For safe maintenance a switch must be padlocked at OFF. A bracket turns with the handle hub and meets a fixed lug on the box. Datum: the hub's axis and outer face, with x and y midway between its four screw holes, at OFF.

- Hub: four M6 positions on a 32 mm circle. Two screws hold the bracket to the hub; the other two are kept for a 230 mm lever.
- Fixed lug: its near face is parallel to x at y = -34 mm. It has a 10 mm hole at x = -42 mm, 20 mm out from the hub's face.
- Padlock shackles are 8 mm thick.
- The hub turns 120 degrees clockwise, seen from outside, to ON against 17 N m, and the bracket must not rub on the lug.
- Worst load: someone pulls the lever with 150 N against the padlock. 150 N x 0.23 m = 34.5 N m.
- Worked by hook stick, indoors. 2,000 a year.

The padlock has to go through two lugs lying side by side, one fixed and one turning. I bend the turning one up from the plate that is screwed to the hub, so the bracket is a single laser-cut piece of 3 mm S355, tumbled and zinc plated.

The lug's outer face is 33 mm from the hub's axis, which leaves 1 mm to the fixed lug. Its 10 mm hole lines up with the other at OFF and takes an 8 mm shackle with room for tolerance. After 120 degrees the holes are far apart, so no padlock can join them at ON. One closed through the fixed lug alone would still stand in the bracket's way and keep the switch from returning to OFF, so a label beside the lug must forbid it.

Against a closed padlock, 34.5 N m makes about 1.1 kN, since the shackle resists only along x, 31.5 mm from the axis. Over 8 x 3 mm of shackle contact that is 46 MPa, which the plate bears easily. But the pull acts 18.5 mm above the plate's middle and bends it by 20 N m. On the hub it is 44 mm wide, of which two 6.3 mm holes in line leave 31.4 mm. Over 31.4 x 3 mm that is about 430 MPa, above the yield of 355 MPa, so the plate as drawn takes a set at the screw holes. It must be made 4 mm thick, with the lug's outer face and hole kept where they are, which brings the stress down to about 240 MPa.

Four 6.3 mm holes match the hub. The plate reaches only 51 mm sideways from the axis, where the switch's 17 N m would need 330 N by hand, so two of the holes stay free for the lever.

The model, in OpenSCAD:

```openscad
// Hub bracket. Its eye takes the padlock at OFF. The long lever, by which the hub's 17 N m are worked, is not fitted.

$fn = 96;

PLATE = 3;

function polar(r, angle) = [r * cos(angle), r * sin(angle)];

HUB_PCR = 16;
HUB_HOLES = [for (k = [0:3]) polar(HUB_PCR, 45 + 90 * k)];
LOCK_U = 54;
LOCK_V = 31;
PADLOCK = 10;

root = LOCK_V - PLATE - 1;

function tongue(x0, x1, length, r = 0) = [[x0, 0, 0], [x1, 0, 0], [x1, length, r], [x0, length, r]];

function sized(points, d) = [for (p = points) [p.x, p.y, d]];

function unit(v) = v / norm(v);

// Points of the corner p, of radius r, between its neighbours a and b.
function corner(a, p, b, r) =
    r == 0 ? [p] :
    let (
        u = unit(a - p),
        v = unit(b - p),
        half = acos(u * v) / 2,
        centre = p + unit(u + v) * r / sin(half),
        start = p + u * r / tan(half) - centre,
        from = atan2(start.y, start.x),
        sweep = sign(cross(v, u)) * (180 - 2 * half),
        n = ceil($fn * abs(sweep) / 360)
    )
    [for (i = [0:n]) centre + polar(r, from + sweep * i / n)];

function rounded(outline) =
    let (n = len(outline), xy = [for (p = outline) [p.x, p.y]])
    [for (i = [0:n - 1])
        each corner(xy[(i + n - 1) % n], xy[i], xy[(i + 1) % n], outline[i].z)];

// Extrudes an outline of (x, y, corner radius), with holes (x, y, d).
module pad(amount, outline, holes = []) {
    linear_extrude(amount)
        difference() {
            polygon(rounded(outline));
            for (h = holes)
                translate([h.x, h.y]) circle(d = h.z);
        }
}

// Bends a flange up off the edge y = at of the turned sheet, along the outline's first side.
module flange(turn, at, t, outline, holes = []) {
    centre = 2 * t;
    x0 = outline[0].x;
    x1 = outline[1].x;
    rotate([0, 0, turn]) translate([0, at, centre]) {
        translate([x0, 0, 0]) rotate([90, 0, 90])
            linear_extrude(x1 - x0)
                intersection() {
                    difference() {
                        circle(centre);
                        circle(centre - t);
                    }
                    translate([0, -centre]) square(centre);
                }
        rotate([90, 0, 0]) translate([0, 0, -centre])
            pad(t, outline, holes);
    }
}

union() {
    pad(PLATE,
        [[-51, -root, 0], [-10, -root, 0], [-10, -22, 2], [22, -22, 4], [22, 22, 4], [-21, 22, 4], [-51, -4, 4]],
        sized(HUB_HOLES, 6.3));
    flange(180, root, PLATE, tongue(10, 51, 24, 5), [[LOCK_U - 12, 14, PADLOCK]]);
}
```
